This is the spine of a four-wheeled delivery robot of 55 kg laden; 150 a year. Datum: ground level at the robot's middle, x along, y across, z up.
- Underneath, a plastic hull with its inner floor at z = 151: M5 screws at x ±98, y 0 and ±80.
- On top, a deck at z = 302: M5 screws from above at x ±100 and ±200, y ±149.
- Wheel pivots at x ±77.5, z = 188: outside, a 25 mm collar with a 12 mm spigot 2.5 mm long; inside, a 25 mm round bar 258 mm long, bolted to it. Each wheel pushes up with as much as 400 N, 98 mm outside the wall and 115 mm beyond its pivot. A plate ties the outer ends of each side's two pivots, so the nearer one then takes 700 N upward and the other 300 N downward.
- A battery 220 mm wide stands inside.
- Four motor driver boards, 104 x 52 mm, at x ±150, z = 265 need cooling.
- Two equipment trays, 258 mm wide: M4 screws at x ±108 and ±192, z = 229.
- Air passes the floor at x ±143, at -143 through a fan 60 mm square. The unit at each place is held by four M4 screws from below, on 36 x 80 mm.
- Connector nuts, 23 mm across, at x ±205, z = 205 on both sides.

Everything hangs on two upright walls 258 mm apart, with a floor below and a flange above. One 3 mm sheet folded to a hat section gives all of that without welding, and 5052 takes the bends at an inside radius of 3 mm.

At each pivot the wall is squeezed between collar and bar, so bending passes into the bar. The hole only locates the spigot: behind its chamfer, 700 N on 12 x 2 mm is 29 MPa.

The drivers sit on standoffs that stand 5 mm proud of the walls. Behind each board a soft thermal pad, 50 x 20 x 6 mm, is squeezed into this gap and leads the heat into the wall, which spreads it. The flanges reach y = 161 and take clinch nuts for the deck.

The floor stops at x = ±135, and the walls slope up from there. Beyond the knee they end at z = 220, about 3 mm above the connector nuts. Two fingers at each end of the floor carry the outer nuts for the air units, round a 64 mm square opening.

CAD program (FreeCAD, mm):

```python
"""Chassis."""

import math

import FreeCAD as App
import Part
from FreeCAD import Vector

PIVOT_X = 77.5
PIVOT_Z = 188
PIVOT_SPIGOT_D = 12
WALL = 3
TUB_Z = 305
HULL_Z = 148
SHEET = 3
CHASSIS_Y, CHASSIS_BASE_X, CHASSIS_X, CHASSIS_KNEE, FLANGE_Y = 132, 135, 212, (190, 220), 161  # past the knee, the walls end above the motors' sockets
CHASSIS_Z, DECK_Z = HULL_Z + WALL, TUB_Z - SHEET
DECK_SCREWS = [(x, y) for x in (-200, -100, 100, 200) for y in (-149, 149)]
HULL_SCREWS = [(x, y) for x in (-98, 98) for y in (-80, 0, 80)]
AIR_X = 143
FAN = (60, 15)
AIR_PLATE_PITCH = (36, 80)
TRAY_X = 150
TRAY_SCREW_X = 42
TRAY_SCREW_Z = 229
DRIVER_SIZE, DRIVER_X, DRIVER_Z = (104, 52), 150, 265
BOARD_EDGE = 4  # from a board's edge to its screws
CLINCH = {4: (5.4, 7.9, 2), 5: (6.4, 8.7, 2), 6: (8.7, 11, 4)}  # shank, body, height
STANDOFF_D = 4.2
CLEARANCE = {3: 3.4, 4: 4.5, 5: 5.5, 6: 6.6, 8: 9}
SIDES = (-1, 1)
CORNERS = [(i, j) for i in SIDES for j in SIDES]

XY = App.Rotation()
YZ = App.Rotation(Vector(1, 1, 1), 120)  # u along y, v along z
XZ = App.Rotation(Vector(1, 0, 0), 90)  # u along x, v along z


def outline(points, plane=XY):
    """A face inside the corners (u, v) or (u, v, radius)."""
    corners, marks = [Vector(p[0], p[1], 0) for p in points], []
    for k, here in enumerate(corners):
        a, b = (corners[k - 1] - here).normalize(), (corners[(k + 1) % len(corners)] - here).normalize()
        r, half = points[k][2] if len(points[k]) > 2 else 0, math.acos(max(-1, min(1, a.dot(b)))) / 2
        marks.append([here + a * (r / math.tan(half)), here + (a + b).normalize() * (r / math.sin(half) - r), here + b * (r / math.tan(half))] if r else [here])
    edges = []
    for last, mark in zip(marks[-1:] + marks, marks):
        if (mark[0] - last[-1]).Length > 1e-6:
            edges.append(Part.LineSegment(last[-1], mark[0]).toShape())
        if len(mark) == 3:
            edges.append(Part.Arc(*mark).toShape())
    face = Part.Face(Part.Wire(edges))
    face.Placement = App.Placement(Vector(0, 0, 0), plane)
    return face


def rounded_plate(center, length, width, radius, z, height):
    """An upright block with rounded corners, centred on (x, y)."""
    x, y = center
    points = [(x + i * length / 2, y + j * width / 2, radius) for i, j in ((-1, -1), (1, -1), (1, 1), (-1, 1))]
    return outline(points).translated(Vector(0, 0, z)).extrude(Vector(0, 0, height))


def board_holes(size):
    return [(i * (size[0] / 2 - BOARD_EDGE), j * (size[1] / 2 - BOARD_EDGE)) for i, j in CORNERS]


DRIVER_POSTS = [(i * DRIVER_X + u, DRIVER_Z + v) for i in SIDES for u, v in board_holes(DRIVER_SIZE)]
TRAY_SCREWS = [(i * TRAY_X + k * TRAY_SCREW_X, TRAY_SCREW_Z) for i, k in CORNERS]
AIR_PORTS = [(i * AIR_X, 0) for i in SIDES]
AIR_PLATE_HOLES = [(u * AIR_PLATE_PITCH[0] / 2, v * AIR_PLATE_PITCH[1] / 2) for u, v in CORNERS]
AIR_SCREWS = [(x + u, v) for x, _ in AIR_PORTS for u, v in AIR_PLATE_HOLES]

t, inner = SHEET, CHASSIS_Y - SHEET
half = [(CHASSIS_Y, CHASSIS_Z, 2 * t), (CHASSIS_Y, DECK_Z - t, t), (FLANGE_Y, DECK_Z - t), (FLANGE_Y, DECK_Z), (inner, DECK_Z, 2 * t), (inner, CHASSIS_Z + t, t)]
side = [(CHASSIS_BASE_X, CHASSIS_Z - 1), (CHASSIS_BASE_X, CHASSIS_Z + 14), (*CHASSIS_KNEE, 8), (CHASSIS_X, CHASSIS_KNEE[1], 8), (CHASSIS_X, DECK_Z + 1)]

section = outline(half + [(-y, *rest) for y, *rest in half[::-1]], YZ)
chassis = section.translated(Vector(-CHASSIS_X - 1, 0, 0)).extrude(Vector(2 * (CHASSIS_X + 1), 0, 0))
profile = outline(side + [(-x, *rest) for x, *rest in side[::-1]], XZ)
chassis = chassis.common(profile.translated(Vector(0, -FLANGE_Y - 1, 0)).extrude(Vector(0, 2 * (FLANGE_Y + 1), 0)))

# fingers for the nuts of the air plates
fingers = [rounded_plate(p, AIR_PLATE_PITCH[0] + 15, AIR_PLATE_PITCH[1] + 15, 4, CHASSIS_Z, t) for p in AIR_PORTS]
chassis = chassis.fuse(fingers).removeSplitter()

cuts = []
for places, radius in (
    ([(i * PIVOT_X, PIVOT_Z) for i in SIDES], PIVOT_SPIGOT_D / 2 + 0.1),
    (DRIVER_POSTS, STANDOFF_D / 2),
    (TRAY_SCREWS, CLEARANCE[4] / 2),
):
    for x, z in places:
        cuts.append(Part.makeCylinder(radius, 2 * (CHASSIS_Y + 1), Vector(x, -CHASSIS_Y - 1, z), Vector(0, 1, 0)))
for places, radius in (
    (HULL_SCREWS, CLEARANCE[5] / 2),
    (DECK_SCREWS, CLINCH[5][0] / 2),
    (AIR_SCREWS, CLINCH[4][0] / 2),
):
    for x, y in places:
        cuts.append(Part.makeCylinder(radius, TUB_Z, Vector(x, y, 0)))
for p in AIR_PORTS:  # round the fan and the outlet
    cuts.append(rounded_plate(p, FAN[0] + 4, FAN[0] + 4, 4, 0, TUB_Z))

result = chassis.cut(cuts).removeSplitter()
Part.show(result)
```
